A large sheet cover, 2,036 × 393 × 2 mm steel, closes the electrical bay on a vehicle's side. When its top screws come out it must not fall; it should stay hanging until someone lifts it away.

Behind it is a 12 mm upright plate with windows. A window's lower edge is 57 mm above the cover's lower edge, and the cover's inner face lies against the plate. The deck above overhangs the cover's inner face by 3 mm and leaves 1 mm over its top edge, so the cover must lean out before it can rise. There is 50 mm free behind the plate. Two hanging points share the 12.6 kg. Indoors, four a year.

Each hanging point is a flat hook that reaches over the window's lower edge, laser cut from 4 mm S235 and welded to the cover's inside by its 20 mm high back.

The throat is 15 mm for a 12 mm plate. Those 3 mm of play, 57 above the cover's lower edge, let it lean out by about 3°. Its top then moves some 20 mm, well past the deck's 3 mm overhang and far enough to get fingers behind it.

The lip drops 12 mm behind the plate, so the cover can't slip off until it is deliberately raised. A 3 mm bevel at the tip guides it back on. Each hook carries 62 N. At up to 15 mm from the cover that is about 3.5 MPa at the root, so the plate's thickness and the play set the shape, not strength.

CAD program (FreeCAD, mm):

```python
"""Cover hook. Drawn from the cover's inside and the window's sill."""

import FreeCAD as App
import Part
from FreeCAD import Vector

PLATE = 12
HOOK_T = 4
HOOK_PLAY = 3
HOOK_LIP = (8, 12)
HOOK_H = 20

throat = PLATE + HOOK_PLAY
points = [
    Vector(0, 0, 0),
    Vector(0, HOOK_H, 0),
    Vector(-throat - HOOK_LIP[0], HOOK_H / 2, 0),
    Vector(-throat - HOOK_LIP[0], -HOOK_LIP[1], 0),
    Vector(-throat - 3, -HOOK_LIP[1], 0),
    Vector(-throat, 3 - HOOK_LIP[1], 0),
    Vector(-throat, 0, 0),
]
profile = Part.Face(Part.makePolygon(points + [points[0]]))
hook = profile.extrude(Vector(0, 0, HOOK_T))

result = hook
Part.show(result)
```
